The right-hand finger of a gripper is swung by this arm, which takes its motion from a matching arm on the left.

Datum: the arm's own pivot, x right, y up, z forward, in mm, half open.

- It turns on a fixed 10 mm pin between a front face at z 7.5 and a rear face at z −9.
- The other arm's pivot is at (−57, 0). The two must turn equally and oppositely, 35 degrees inward and 24 outward.
- The finger's pin is at (34.8, −78.0). The finger is a fork, 15 wide inside, and clamps a 7 mm sleeve on which the arm turns.
- The arm's inner side faces the gripped object and carries a strip of soft foam that must bend round it.
- Two 0.9 mm wires run along the other arm to a sensor on its finger. None run along this one.
- Torque reaches 4.35 N m if this finger alone is blocked.
- The angle at which the arms are meshed must be easy to see. Output is 50 a year.

Equal and opposite motion calls for two equal gears. At 57 mm between pivots, module 1.5 gives 38 teeth to the full circle. A swing of 59 degrees passes 6.2 teeth, so eight are enough. Arm and teeth are one PETG print, 14.4 mm thick, which leaves 0.3 mm on each side in the fork. It lies flat, so the layers run along the arm.

The arm is 15 mm wide. Though it carries no wires, it has the left arm's 8 mm wire way let into its back, with a side eye near each end. At the inner eye, the weakest place, bending at 4.35 N m gives about 12 MPa, which PETG bears. Nothing on this arm needs the way, so it should be left out: 3.5 N m of the torque reaches that place, and the solid section, 15 by 14.4 mm, would see 6.5 MPa.

A collar behind the hub takes up the room to the rear face. The inner side ends in a 6 mm round shoulder, so the foam can follow it without a kink. A small dimple in the sector marks the tooth to align.

The model, in FreeCAD:

```python
"""Right arm."""

import math
import FreeCAD as App
import Part
from FreeCAD import Vector


def turned(point, angle, about=(0, 0)):
    """A point given in a frame that stands at 'about' and is turned by 'angle'."""
    c, s = math.cos(math.radians(angle)), math.sin(math.radians(angle))
    return (about[0] + point[0] * c - point[1] * s, about[1] + point[0] * s + point[1] * c)


def polar(radius, angle, about=(0, 0)):
    return turned((radius, 0), angle, about)


PLAY = 0.3  # beside each moving print, and round each print that is pushed in
PIVOT_PLAY = 0.2  # in the linkage's drilled eyes
LEAD_IN = 0.4
HALF_DEPTH = 12  # chassis and fingers are 24 deep
PLATE_T = 3
INSIDE = HALF_DEPTH - PLATE_T
PIVOT = (45, 0)
LINK = 68
LINK_LEAN = 34
FINGER_LEAN = 10.5
KNUCKLE = (19.5, -3)
FORK = 15  # between the finger's cheeks
CRANK = (28.5, 21)  # this arm's pivot, measured like PIVOT from midway between the pivots of the two fingers' links; set so that the fingers shut tips first
ARM_W, ARM_T, HUB_R = 15, FORK - 2 * PLAY, 10
ARM_PAD_LEAN, SHOULDER, SHOULDER_R = 34, 47, 6  # the shoulder is round from that far above the pin
SHOULDER_TURN = 67
CHANNEL_W, CHANNEL_DEEP, GATE, GATE_Z, GATE_D, GATE_SLIT = 8, 9, 16, -2, 3.5, 1.2  # wire way in the arm's back
BUSH_D = 7  # the finger's screw clamps a sleeve in the arm's eye
PIN_D = 10
KNUCKLE_AT = polar(LINK, LINK_LEAN - 90, PIVOT)
PIN_AT = turned((-KNUCKLE[0], -KNUCKLE[1]), FINGER_LEAN, KNUCKLE_AT)
ARM = math.dist(CRANK, PIN_AT)
ARM_ANGLE = math.degrees(math.atan2(PIN_AT[1] - CRANK[1], PIN_AT[0] - CRANK[0]))
MODULE = 1.5
PRESSURE_ANGLE = 25
SECTOR_TEETH = 38
BACKLASH = 0.25
TOOTH, TOOTH_LEAD = 360 / SECTOR_TEETH, 1  # degrees from tooth to tooth; the chamfer at the teeth's back ends
RIGHT_SECTOR = (180 - 3 * TOOTH, 180 + 4 * TOOTH)
SECTOR_HOLE_R, SECTOR_HOLE_D, MARK_R = 17, 6, 24.5
X, Z = Vector(1, 0, 0), Vector(0, 0, 1)


def bore(d, depth, lead=LEAD_IN):
    """The room of a hole with a lead-in, from z = 0 down."""
    shaft = Part.makeCylinder(d / 2, depth - lead, Vector(0, 0, -depth))
    return shaft.fuse(Part.makeCone(d / 2, d / 2 + lead, lead, Vector(0, 0, -lead)))


def gear_outline(module, teeth, first=0, shift=0.0, addendum=1.0):
    """A spur gear with a tooth at the angle 'first'."""
    pitch = module * teeth / 2
    base, tip, root = pitch * math.cos(math.radians(PRESSURE_ANGLE)), pitch + (shift + addendum) * module, pitch + (shift - 1.25) * module
    start = max(base, root + 0.45 * module)
    radii = [start + (tip - start) * (i / 4) ** 1.3 for i in range(5)]

    def involute(r):
        angle = math.acos(min(base / r, 1))
        return math.degrees(math.tan(angle) - angle)

    def flank(r, side):
        return side * (90 / teeth + math.degrees((shift * module * math.tan(math.radians(PRESSURE_ANGLE)) - BACKLASH / 4) / pitch) + involute(pitch) - involute(r))

    def spot(r, angle):
        return Vector(*polar(r, angle), 0)

    def spline(points):
        curve = Part.BSplineCurve()
        curve.interpolate(points)
        return curve.toShape()

    edges = []
    for k in range(teeth):
        at = first + 360 * k / teeth
        edges.append(spline([spot(r, at + flank(r, -1)) for r in radii]))
        edges.append(Part.Arc(spot(tip, at + flank(tip, -1)), spot(tip, at), spot(tip, at + flank(tip, 1))).toShape())
        edges.append(spline([spot(r, at + flank(r, 1)) for r in reversed(radii)]))
        edges.append(Part.Arc(spot(start, at + flank(start, 1)), spot(root, at + 180 / teeth), spot(start, at + 360 / teeth + flank(start, -1))).toShape())
    return Part.Face(Part.Wire(edges))


def gear_blank(tip, bottom, top):
    """What a gear's teeth are cut to, between two heights; at the bottom they are chamfered."""
    lead = 2 * TOOTH_LEAD
    cone = Part.makeCone(tip - TOOTH_LEAD, tip + TOOTH_LEAD, lead, Vector(0, 0, bottom))
    return cone.fuse(Part.makeCylinder(tip + TOOTH_LEAD, top - bottom - lead, Vector(0, 0, bottom + lead)))


def sector(teeth, mark):
    """The teeth from the first to the last, with their hub. The arms are meshed with their marks facing each other."""
    first, last = teeth[0] - TOOTH / 2, teeth[1] + TOOTH / 2
    bottom = Vector(0, 0, -ARM_T / 2)
    gear = gear_outline(MODULE, SECTOR_TEETH, teeth[0]).translated(bottom).extrude(Vector(0, 0, ARM_T))
    wedge = Part.makeCylinder(MODULE * SECTOR_TEETH, ARM_T, bottom, Z, last - first).rotated(Vector(), Z, first)
    gear = gear.common(wedge)
    gear = gear.common(gear_blank(MODULE * (SECTOR_TEETH / 2 + 1), -ARM_T / 2, ARM_T / 2))
    gear = gear.fuse(Part.makeCylinder(HUB_R, ARM_T, bottom)).removeSplitter()
    for a in range(round(first) + 22, round(last) - 18, 32):
        gear = gear.cut(Part.makeCylinder(SECTOR_HOLE_D / 2, ARM_T, Vector(*polar(SECTOR_HOLE_R, a), -ARM_T / 2)))
    return gear.cut(Part.makeCylinder(1, 0.6, Vector(*polar(MARK_R, mark), -ARM_T / 2)))


def along(distance, aside=0, z=-ARM_T / 2):
    return Vector(*turned((distance, aside), ARM_ANGLE), z)


def on_pad(point):
    return Vector(*turned(point, ARM_PAD_LEAN, polar(ARM, ARM_ANGLE)), -ARM_T / 2)


# the pad's edge runs from the arm's round end up to the shoulder, and from there into the arm's side
half = ARM_W / 2
foot = on_pad((-half, 0))
shoulder = [on_pad(polar(SHOULDER_R, a, (SHOULDER_R - half, SHOULDER))) for a in (180, 180 - SHOULDER_TURN / 2, 180 - SHOULDER_TURN)]
slope = ARM_PAD_LEAN + 90 - SHOULDER_TURN
aside = turned((shoulder[2].x, shoulder[2].y), -ARM_ANGLE)[1]
run = (-half - aside) / math.sin(math.radians(slope - ARM_ANGLE))
neck = shoulder[2] + Vector(*polar(run, slope), 0)
blade = Part.Wire([
    Part.LineSegment(foot, shoulder[0]).toShape(),
    Part.Arc(*shoulder).toShape(),
    Part.LineSegment(shoulder[2], neck).toShape(),
    Part.LineSegment(neck, along(0, -half)).toShape(),
    Part.Arc(along(0, -half), along(-half), along(0, half)).toShape(),
    Part.LineSegment(along(0, half), along(ARM, half)).toShape(),
    Part.Arc(along(ARM, half), along(ARM + half), foot).toShape(),
])
crank = Part.Face(blade).extrude(Vector(0, 0, ARM_T))
crank = crank.makeChamfer(LEAD_IN, [e for e in crank.Edges if abs(abs(e.CenterOfMass.z) - ARM_T / 2) < 0.01])
crank = crank.fuse(sector(RIGHT_SECTOR, 180))

# thrust collar
collar = INSIDE - PLAY - ARM_T / 2
crank = crank.fuse(Part.makeCylinder(HUB_R - 2, collar, Vector(0, 0, -ARM_T / 2 - collar))).removeSplitter()

# wire way
r = CHANNEL_W / 2
channel = Part.Wire([
    Part.LineSegment(along(GATE, -r), along(ARM - GATE, -r)).toShape(),
    Part.Arc(along(ARM - GATE, -r), along(ARM - GATE + r), along(ARM - GATE, r)).toShape(),
    Part.LineSegment(along(ARM - GATE, r), along(GATE, r)).toShape(),
    Part.Arc(along(GATE, r), along(GATE - r), along(GATE, -r)).toShape(),
])
crank = crank.cut(Part.Face(channel).extrude(Vector(0, 0, CHANNEL_DEEP)))

for distance in (GATE, ARM - GATE):  # a slit and an eye at each end, as on the left arm, where the wires slip in sideways, one by one
    eye = bore(GATE_D, ARM_W / 2).rotated(Vector(), X, -90).translated(Vector(distance, ARM_W / 2, GATE_Z))
    slit = Part.makeBox(GATE_SLIT, ARM_W / 2, ARM_T, Vector(distance - GATE_SLIT / 2, 0, GATE_Z - ARM_T))
    crank = crank.cut(eye.rotated(Vector(), Z, ARM_ANGLE))
    crank = crank.cut(slit.rotated(Vector(), Z, ARM_ANGLE))

crank = crank.cut(bore(PIN_D + PLAY, ARM_T + PLATE_T).translated(Vector(0, 0, ARM_T / 2)))
crank = crank.cut(bore(BUSH_D + PIVOT_PLAY, ARM_T).translated(along(ARM, z=ARM_T / 2)))

result = crank.removeSplitter()
Part.show(result)
```
